We need the left side plate of a hand-worked sheet folder. It holds the folding leaf's hinge and guides the clamping beam. Measure from the hinge axis.

- Upright: its top lies 155 mm below, from 25 to 165 mm behind, and reaches 10 mm outboard of your inner face.
- Bed: ends against your inner face, 26 to 58 mm behind, up to 39 mm below.
- Hinge: a bush 35 mm outside runs through you and a 48 mm boss on your outer face.
- Beam: a tenon 49.85 mm wide projects 14.5 mm past your inner face, 13.5 mm of it bearing. Centred 78 mm behind, it spans 13 to 155 mm above when shut, and rises 48 mm. It needs grease from outside.

The hinge carries up to 18 kN. The beam's edge is prised up with 14.5 kN per side, 78 mm ahead of the tenon's middle. Shops are unheated. 500 a year.

One plate carries both hinge and slideway, so their distance is set by machining.

The tenon has to resist 14.5 kN × 78 mm = 1.13 kN m. Over its 142 mm length the peak pressure is 6 × 1,130,000 / (13.5 × 142²) = 25 N/mm², which a greased steel groove can take. The groove is 50 mm wide, for 0.15 mm of play, and 15 mm deep. In 25 mm plate that leaves 10 mm behind it. It runs out at the top and ends 6 mm above the hinge axis, 7 mm short of the shut tenon.

The grease port enters the groove 122 mm above the axis, where the tenon covers it through the whole lift.

The front tapers to a nose 25 mm ahead of the axis, with 6 mm of steel round the bush. I use S235, cut to outline and welded to upright and bed. Weld heat would shift bore and groove, so they are machined afterwards.

The part in CadQuery (millimetres):

```python
"""Left cheek."""

import cadquery as cq

NIPPLE_D = 8
UPRIGHT_Y = 95
UPRIGHT_D = 140
UPRIGHT_REAR = UPRIGHT_Y + UPRIGHT_D / 2
CHEEK_T = 25
CHEEK_HALF = 155
CHEEK_FRONT = 29
CHEEK_NOSE = 25
WAY_W, WAY_DEEP = 50, 15
WAY_END, WAY_R = 6, 6  # the slideway ends above the hinge, where a milling head 50 across clears the bed
NIPPLE_Y, NIPPLE_UP = 70, 122
BUSH_OD = 35
ROD_Y = 78


def cheek_plate():
    """A right-hand cheek about the hinge, its inner face on z = 0."""
    plate = (
        cq.Workplane("XY")
        .polyline([(-CHEEK_NOSE, 0), (CHEEK_FRONT, -CHEEK_HALF), (UPRIGHT_REAR, -CHEEK_HALF), (UPRIGHT_REAR, CHEEK_HALF), (CHEEK_FRONT, CHEEK_HALF)])
        .close()
        .moveTo(0, 0)
        .circle(BUSH_OD / 2)
        .extrude(CHEEK_T)
    )
    # the beam's slideway
    way = (
        cq.Workplane("XY")
        .center(ROD_Y, WAY_END + CHEEK_HALF)
        .rect(WAY_W, 2 * CHEEK_HALF)
        .extrude(WAY_DEEP)
        .edges("|Z")
        .fillet(WAY_R)
    )
    return (
        plate.cut(way)
        .faces(">Z")
        .workplane(origin=(NIPPLE_Y, NIPPLE_UP, CHEEK_T))
        .hole(NIPPLE_D)  # M8 x 1 grease port
    )


cheek = cheek_plate().mirror("XY")

result = cheek
```
